A soft filling stem, 18 mm tall with a valve on top, stands on the crown of an inflated forearm and gets knocked and bent over in use. Something must reinforce the thin film beneath it. The stem has a flange 14 mm across and a 4 mm bore, which has to stay open into the chamber at 25 kPa. Around it the film is a cylinder of 47.7 mm outside radius, straight for 136 mm and spanning 168 degrees between side seams. We make two arms a year, each with one such stem.

When the stem is pushed over, its flange tries to peel the film at one edge. I put a strip of polyester cloth coated with polyurethane, 0.5 mm thick, under the flange: it doesn't stretch, and it passes the pull on to a much larger area.

The strip is 24 mm wide, which leaves 5 mm beyond the flange on each side. It runs round 164 degrees, almost from seam to seam, so its ends lie far from the knock. It is cemented to the film, and the stem to it.

A 4 mm hole in the middle of its width, on the crown, matches the stem's bore. Laser cutting makes strip and hole in one pass from flat cloth. PVC-coated cloth must not take its place there: under the laser it gives off hydrogen chloride.

The part in build123d (millimetres):

```python
"""Stem band."""

import math
from build123d import *

FILM = 0.4
SEAM_ANGLE = 84  # a filled skin is an arc of twice this angle, and meets its twin in a slight ridge
WELD_GAP = 0.1  # between films that lap
BAND_HALF = 47
BAND = 0.5  # coated cloth
STEM_BAND = (108, 132)
STEM_BORE = 4
FOREARM_STEM_X = sum(STEM_BAND) / 2


def sin(angle):
    return math.sin(math.radians(angle))


SKIN_R = BAND_HALF / sin(SEAM_ANGLE)  # under a band
BAND_ANGLE = 2 * SEAM_ANGLE - 4


def band_radius(layers):
    """Of what lies on a skin, over so many bands."""
    return SKIN_R + FILM + WELD_GAP + layers * (BAND + WELD_GAP)


def band(span, layers=0):
    """A flat strip of coated cloth, which doesn't stretch, laid over a top skin from seam to seam; its origin is the centre of that arc."""
    return laid_arc(band_radius(layers), BAND, span[1] - span[0], BAND_ANGLE)


def laid_arc(radius, thick, length, angle):
    """A strip of foam or cloth laid round the x axis, over the top."""
    with BuildPart() as strip:
        with BuildSketch(Plane.XY.rotated((90 - angle / 2, 0, 0))):
            with Locations((0, radius)):
                Rectangle(length, thick, align=Align.MIN)
        revolve(axis=Axis.X, revolution_arc=angle)
    return strip.part


with BuildPart() as strip:
    add(band(STEM_BAND))
    with Locations((FOREARM_STEM_X - STEM_BAND[0], 0, 0)):
        Hole(STEM_BORE / 2)

result = strip.part
```
